The housing of a 12 mm hydraulic chuck joins an HSK-A63 spindle (DIN 69893-1, 18 kN pull) to a sleeve that oil squeezes onto the tool. Measured forward from the spindle face, the 15.96 mm sleeve runs from 21.5 mm to its collar at 88.8 mm, takes in oil at 29.5 mm and has chambers from 52.8 to 82.8 mm; an M18 x 1 coolant nut fills 10 to 21.5 mm. An M10 x 1.5 screw drives a 7 mm piston, 35.6 mm in line with its stroke; a 3 mm ball under an M4 x 5 screw closes the filling port. A 10 mm data chip, 4.5 mm thick, sits in the flange, and a brazed plug, 2.96 mm across and 4 mm long, shuts the oil bore beneath it. The neck follows DIN 69882-8: 32 mm at the flange, 24 mm at 90 mm, 4.5 degrees a side. Oil reaches 150 MPa, the nose takes 1.5 kN sideways, and 2,000 are needed yearly.

The taper must be hard and the neck tough, so the body is turned from 20MnCr5 bar, milled and drilled, then case-hardened and ground. The sleeve and the plug are brazed in with copper before the hardening, since that heat, about 1,100 °C, would undo it.

Between a flange slot's floor at 26.5 mm and the nut's 9.2 mm relief there are 17.3 mm radially, too few for the 35.6 mm pressure unit. It lies as a chord instead, 16 mm off the axis and 18 mm ahead of the face. Two straight 2 mm bores, one from the chip pocket and one from the other slot, lead to the sleeve's oil intake. The first crosses the cylinder's end.

The sleeve is brazed into a plain 16 mm seat that runs right through. A round groove, 2 mm wide and 1.5 mm deep, at each end of the chambers takes peeling load off the braze's edge. At the front groove, the weaker place, the neck is a tube of 19 and 25.3 mm, with 150 × 3.6 = 540 MPa of hoop stress. Two 8 mm drillings and a shallow recess in the rim balance the flange.

CAD program (CadQuery, mm):

```python
"""Body."""

from math import cos, radians, sqrt, tan
import cadquery as cq

EDGE = 0.3
CORNER = 0.5
HSS_POINT = 118
TAPER_D, GAUGE_Z, TAPER_RATIO, TAPER_L, TAPER_EDGE = 48.01, -6.3, 9.98, 32, 0.8
RELIEF_W, RELIEF_DEEP, RELIEF_FACE, RELIEF_CORNER = 2, 0.3, 0.1, 0.4  # grinding relief
MOUTH_D, UNDERCUT_D, UNDERCUT_END, CAVITY_Z, CAVITY_CORNER = 34, 40, -3, 10, 0.8  # cavity
SHOULDER_D, SHOULDER_Z, SHOULDER_ANGLE, SHOULDER_ROOT = 37, -18.13, 30, 1.2  # the drawbar's jaws pull here
DRIVE_W, DRIVE_CORNER, FLARE_R, FLARE_AT = 12.54, 1, 12, 28.4
DRIVE_DEEP = {-1: 6, 1: 10}  # by side
CROSS_D, CROSS_Z, CROSS_SINK = 7.5, -9, 8.8
FLANGE_D, FLANGE_L = 63, 26
VEE_Z, VEE_W, VEE_ANGLE, ROOT_D, ROOT_W, ROOT_CORNER = 18, 6.75, 60, 55, 3.75, 1
SLOT_W, SLOT_FLOOR, SLOT_END = {-1: 16, 1: 18}, 26.5, 5
BEVEL_TIP, BEVEL_IN, BEVEL_APART = 26.6, 0.8, 3.6  # cones that bevel the groove's run-outs into the slots
NOTCH_AT, NOTCH_R = 20, 5
CHIP_D, CHIP_Z, CHIP_FLOOR = 10, 7, 26.8
BALANCE_D, RECESS_OFF, RECESS_FLOOR = 8, 2.7, 30.5  # the shallow balancing recess lies parallel to the clamping screw
BALANCE = {280: 3.9, 310: 5.5}  # depth by angle, for the filled and clamped chuck
LENGTH, NOSE_D, NECK_D, NECK_ANGLE, NECK_FILLET = 90, 24, 32, 4.5, 2
RINGS, RING_Z, RING_PITCH, RING_R, RING_DEEP = 3, 59.8, 3.7, 1.25, 0.5
COLLAR_T = 1.2
SEAT_D = 16
LAND_L = 6
ZONE_L = 13.5
BAND_L = 3
EASE_W, EASE_DEEP = 2, 1.5  # round grooves in the seat keep the peeling load off the brazes' edges
CHORD_Z, CHORD_OFF, CHORD_ANGLE = 18, 16, 35
SCREW_D = 10
SCREW_PITCH = 1.5
SCREW_WELL_D = 11
THREAD_FROM = -17
CYLINDER_D = 7
CYLINDER_END = 13
LEAD_AT, LEAD_D, LEAD_ANGLE = -3, 7.9, 60  # this cone leads the seal in
CYLINDER_DRILL, CYLINDER_FLOOR = 6.6, 13.6  # the piston's nose stops on the flat floor
OIL_D, LINK_Z, LINK_ANGLE, LINK_L = 2, 10.7, 45, 28
PLUG_D = 3
PLUG_SEAT = 5
FILL_Z = 13
FILL_ANGLE = 40
FILL_L = 25.5
WELL_D = 5
WELL_DEEP = 4.6
GRUB_D = 4
GRUB_PITCH = 0.7
GRUB_L = 5
BALL_D = 3
NUT_D, NUT_FLOOR, NUT_RELIEF_D, NUT_RELIEF_W = 18, 21.5, 18.4, 2
FLANGE_R, NECK_END = FLANGE_D / 2, LENGTH - COLLAR_T
CONE_Z = LENGTH - (NECK_D - NOSE_D) / 2 / tan(radians(NECK_ANGLE))
VEE_FOOT = FLANGE_R - (VEE_W - ROOT_W) / 2 / tan(radians(VEE_ANGLE / 2))
RING_ZS = [RING_Z + i * RING_PITCH for i in range(RINGS)]
SEAT_Z = NUT_FLOOR
COLLAR_Z = NECK_END - SEAT_Z
FRONT_ZONE = COLLAR_Z - LAND_L - ZONE_L
REAR_ZONE = FRONT_ZONE - BAND_L - ZONE_L
EASE_ZS = [SEAT_Z + REAR_ZONE + EASE_W / 2, SEAT_Z + FRONT_ZONE + ZONE_L - EASE_W / 2]
WELL_LONG = SCREW_WELL_D / cos(radians(CHORD_ANGLE))
TAP_END = LEAD_AT - 1.5 * SCREW_PITCH
BALL_AT = WELL_DEEP + GRUB_L + BALL_D / 2
BALL_SEAT = BALL_AT + sqrt(BALL_D**2 - OIL_D**2) / 2
GRUB_CORE = GRUB_D - GRUB_PITCH
GRUB_CORE_END = BALL_SEAT - (GRUB_CORE - OIL_D) / 2 / tan(radians(HSS_POINT / 2))
GRUB_TAP_END = WELL_DEEP + GRUB_L + 2 * GRUB_PITCH
NUT_THREAD_END = NUT_FLOOR - NUT_RELIEF_W
X_AXIS, Y_AXIS, Z_AXIS = (1, 0, 0), (0, 1, 0), (0, 0, 1)
SIDES = {1: cq.Location(), -1: cq.Location((0, 0, 0), Z_AXIS, 180)}
CHORD_TURN = cq.Location((0, 0, 0), Z_AXIS, CHORD_ANGLE)
CHORD = CHORD_TURN * cq.Location((0, CHORD_OFF, CHORD_Z), Y_AXIS, 90)
RECESS = CHORD_TURN * cq.Location((0, RECESS_OFF, CHIP_Z), Y_AXIS, 90)
LINK = cq.Location((0, CHIP_FLOOR, LINK_Z), X_AXIS, 90 - LINK_ANGLE)
FILL = cq.Location((SLOT_FLOOR, 0, FILL_Z), Y_AXIS, FILL_ANGLE - 90)


def on_rim(angle):
    return cq.Location((0, 0, 0), Z_AXIS, angle) * cq.Location((FLANGE_R, 0, CHIP_Z), Y_AXIS, -90)


def taper_r(z):
    return (TAPER_D + (z - GAUGE_Z) / TAPER_RATIO) / 2


def neck_r(z):
    return NOSE_D / 2 + (LENGTH - z) * tan(radians(NECK_ANGLE))


def shoulder_z(d):
    return SHOULDER_Z + (d - SHOULDER_D) / 2 * tan(radians(SHOULDER_ANGLE))


def well_y(x):
    """Where the clamping screw's axis passes a plane at the distance x from the chuck's axis."""
    return CHORD_OFF / cos(radians(CHORD_ANGLE)) - x * tan(radians(CHORD_ANGLE))


def point_l(d, angle=140):
    """The length of a drill's point, or of a cone that narrows by d."""
    return d / 2 / tan(radians(angle / 2))


def rod(d, length, edge):
    """The outline of a cylinder with chamfered ends."""
    return [(d / 2 - edge, 0), (d / 2, edge), (d / 2, length - edge), (d / 2 - edge, length)]


TAPER = [(taper_r(-TAPER_L) - TAPER_EDGE, -TAPER_L), (taper_r(TAPER_EDGE - TAPER_L), TAPER_EDGE - TAPER_L),
         (taper_r(-RELIEF_W), -RELIEF_W)]
RELIEF_R = taper_r(-RELIEF_W) - RELIEF_DEEP
RELIEF = [(RELIEF_R, -RELIEF_W / 2), (RELIEF_R, RELIEF_FACE), (RELIEF_R + RELIEF_W / 2, RELIEF_FACE), (RELIEF_R + RELIEF_W, 0)]
FLANGE = rod(FLANGE_D, FLANGE_L, EDGE)
VEE = [(FLANGE_R, VEE_Z - VEE_W / 2), (VEE_FOOT, VEE_Z - ROOT_W / 2), (ROOT_D / 2, VEE_Z - ROOT_W / 2),
       (ROOT_D / 2, VEE_Z + ROOT_W / 2), (VEE_FOOT, VEE_Z + ROOT_W / 2), (FLANGE_R, VEE_Z + VEE_W / 2)]
NECK = [(NECK_D / 2, FLANGE_L), (NECK_D / 2, CONE_Z), (neck_r(NECK_END), NECK_END)]
MOUTH = [(MOUTH_D / 2 + TAPER_EDGE, -TAPER_L), (MOUTH_D / 2, TAPER_EDGE - TAPER_L)]
UNDERCUT = [(MOUTH_D / 2, shoulder_z(MOUTH_D)), (UNDERCUT_D / 2, shoulder_z(UNDERCUT_D)),
            (UNDERCUT_D / 2, UNDERCUT_END), (MOUTH_D / 2, 0)]


def turned(outline, *corners):
    """A closed outline revolved about z; each of the corners to round is (point, radius)."""
    sketch = cq.Sketch().polygon([*outline, outline[0]])
    for corner, radius in corners:
        sketch = sketch.reset().vertices(cq.selectors.NearestToPointSelector(corner)).fillet(radius)
    return cq.Workplane("XZ").placeSketch(sketch.reset()).revolve(360, (0, 0, 0), (0, 1, 0)).val()


def stepped_hole(start, *steps, tip=0):
    """The room of a hole along z: each step is (diameter, where it ends), and tip is the drill's point."""
    starts = [start] + [end for _, end in steps]
    outline = [(d / 2, z) for (d, end), begin in zip(steps, starts) for z in (begin, end)]
    return turned([(0, start), *outline, (0, starts[-1] + tip)])


def open_slot(width):
    """The room of a slot in the flange: its floor faces +x, and it runs from its round end toward the nose."""
    return (
        cq.Workplane("YZ")
        .center(0, FLANGE_L)
        .slot2D(2 * FLANGE_L, width, 90)
        .extrude(FLANGE_R)
        .faces("<X").edges().fillet(CORNER)
        .val()
    )


def drive_slot(deep):
    """The room of a drive slot on the +x side: parallel flanks that flare toward the taper."""
    flare_x = FLARE_AT - sqrt(FLARE_R**2 - (DRIVE_W / 2)**2)
    return (
        cq.Workplane("XY", origin=(0, 0, -TAPER_L))
        .moveTo(0, -DRIVE_W / 2)
        .lineTo(flare_x, -DRIVE_W / 2)
        .threePointArc((FLARE_AT + FLARE_R, 0), (flare_x, DRIVE_W / 2))
        .lineTo(0, DRIVE_W / 2)
        .close()
        .extrude(deep)
        .faces(">Z").edges().fillet(DRIVE_CORNER)
        .val()
    )


body = cq.Workplane(obj=turned(
    [(0, -TAPER_L), *TAPER, *RELIEF, *FLANGE[:2], (FLANGE_R, FLANGE_L), *NECK, (0, NECK_END)],
    (RELIEF[1], RELIEF_CORNER), (NECK[0], NECK_FILLET)))
rings = (
    cq.Workplane("XZ")
    .pushPoints([(neck_r(z) + RING_R - RING_DEEP, z) for z in RING_ZS])
    .circle(RING_R)
    .revolve(360, (0, 0, 0), (0, 1, 0))
)
body = body.cut(rings)

# For the tool changer: two slots and the orientation notch, chamfered all round, and the gripper groove
for side, turn in SIDES.items():
    body = body.cut(open_slot(SLOT_W[side]).moved(turn * cq.Location((SLOT_FLOOR, 0, SLOT_END))))
body = body.cut(open_slot(2 * NOTCH_R).moved(SIDES[-1] * cq.Location((NOTCH_AT, NOTCH_AT + NOTCH_R, SLOT_END))))
rim = max(body.faces("%CYLINDER").vals(), key=lambda face: face.Area())
front = body.faces("+Z").faces("<Z").val()
slot_edges = [edge for edge in rim.Edges() if SLOT_END / 2 < edge.BoundingBox().zmin < FLANGE_L - EDGE]
body = body.newObject(front.outerWire().Edges() + slot_edges).chamfer(EDGE)
body = body.cut(turned([*VEE, (FLANGE_D, VEE_Z)], (VEE[2], ROOT_CORNER), (VEE[3], ROOT_CORNER)))
bevel = cq.Solid.makeCone(0, VEE_W / 2, point_l(VEE_W, VEE_ANGLE))
for side, turn in SIDES.items():
    bevels = (
        cq.Workplane(cq.Plane(turn * cq.Location((BEVEL_TIP, 0, VEE_Z), Y_AXIS, 90)))
        .rarray(BEVEL_APART, SLOT_W[side] - 2 * BEVEL_IN, 2, 2)
        .eachpoint(lambda place: bevel.moved(place), True)
    )
    body = body.cut(bevels)

# Cavity, coolant thread and the sleeve's seat
body = body.cut(turned(
    [(0, -TAPER_L), *MOUTH, *UNDERCUT, (MOUTH_D / 2, CAVITY_Z), (0, CAVITY_Z)],
    (UNDERCUT[1], SHOULDER_ROOT), (UNDERCUT[2], SHOULDER_ROOT), ((MOUTH_D / 2, CAVITY_Z), CAVITY_CORNER)))
body = body.cut(stepped_hole(CAVITY_Z, (NUT_D, NUT_THREAD_END), (NUT_RELIEF_D, NUT_FLOOR), (SEAT_D, NECK_END)))
eases = (
    cq.Workplane("XZ")
    .pushPoints([(SEAT_D / 2, z) for z in EASE_ZS])
    .slot2D(2 * EASE_DEEP, EASE_W)
    .revolve(360, (0, 0, 0), (0, 1, 0))
)
body = body.cut(eases)

# On each side: drive slot, and cross hole for manual clamping
cross_hole = turned([(0, -MOUTH_D / 2), (CROSS_D / 2, -MOUTH_D / 2), (CROSS_D / 2, -point_l(CROSS_SINK - CROSS_D, 90)),
                     (CROSS_SINK / 2, 0), (CROSS_SINK / 2, MOUTH_D / 2), (0, MOUTH_D / 2)])
for side, turn in SIDES.items():
    body = body.cut(drive_slot(DRIVE_DEEP[side]).moved(turn))
    body = body.cut(cross_hole.moved(turn * cq.Location((taper_r(CROSS_Z), 0, CROSS_Z), Y_AXIS, 90)))

# Data chip pocket and balancing holes
body = body.cut(stepped_hole(0, (CHIP_D, FLANGE_R - CHIP_FLOOR)).moved(on_rim(90)))
body = body.cut(stepped_hole(-FLANGE_D, (BALANCE_D, -RECESS_FLOOR), tip=point_l(BALANCE_D, HSS_POINT)).moved(RECESS))
for angle, depth in BALANCE.items():
    body = body.cut(stepped_hole(0, (BALANCE_D, depth), tip=point_l(BALANCE_D, HSS_POINT)).moved(on_rim(angle)))

# The screw's well and thread, the cylinder with its cone, and the chamfer round the well's oval mouth
body = body.cut(stepped_hole(-FLANGE_R, (SCREW_WELL_D, THREAD_FROM), (SCREW_D, TAP_END), (SCREW_D - SCREW_PITCH, LEAD_AT),
                             (CYLINDER_D, CYLINDER_END), (CYLINDER_DRILL, CYLINDER_FLOOR)).moved(CHORD))
LEAD_END = LEAD_AT + point_l(LEAD_D - CYLINDER_D, LEAD_ANGLE)
body = body.cut(turned([(0, LEAD_AT), (LEAD_D / 2, LEAD_AT), (CYLINDER_D / 2, LEAD_END), (0, LEAD_END)]).moved(CHORD))
ovals = []
for wider in (-EDGE / 2, 1.5 * EDGE):
    x = SLOT_FLOOR - EDGE + wider
    ovals.append(
        cq.Workplane("YZ", origin=(-x, well_y(x), CHORD_Z))
        .ellipse(WELL_LONG / 2 + wider, SCREW_WELL_D / 2 + wider)
        .val()
    )
body = body.cut(cq.Solid.makeLoft(ovals))

# Link and fill bore, both open into the sleeve's feed groove
for place, start, d, end in ((LINK, -PLUG_D, PLUG_D, PLUG_SEAT), (LINK, 0, OIL_D, LINK_L), (FILL, -WELL_D, WELL_D, WELL_DEEP),
                             (FILL, 0, GRUB_CORE, GRUB_CORE_END), (FILL, 0, OIL_D, FILL_L)):
    body = body.cut(stepped_hole(start, (d, end), tip=point_l(d, HSS_POINT)).moved(place))
body = body.cut(stepped_hole(0, (GRUB_D, GRUB_TAP_END)).moved(FILL))

result = body
```
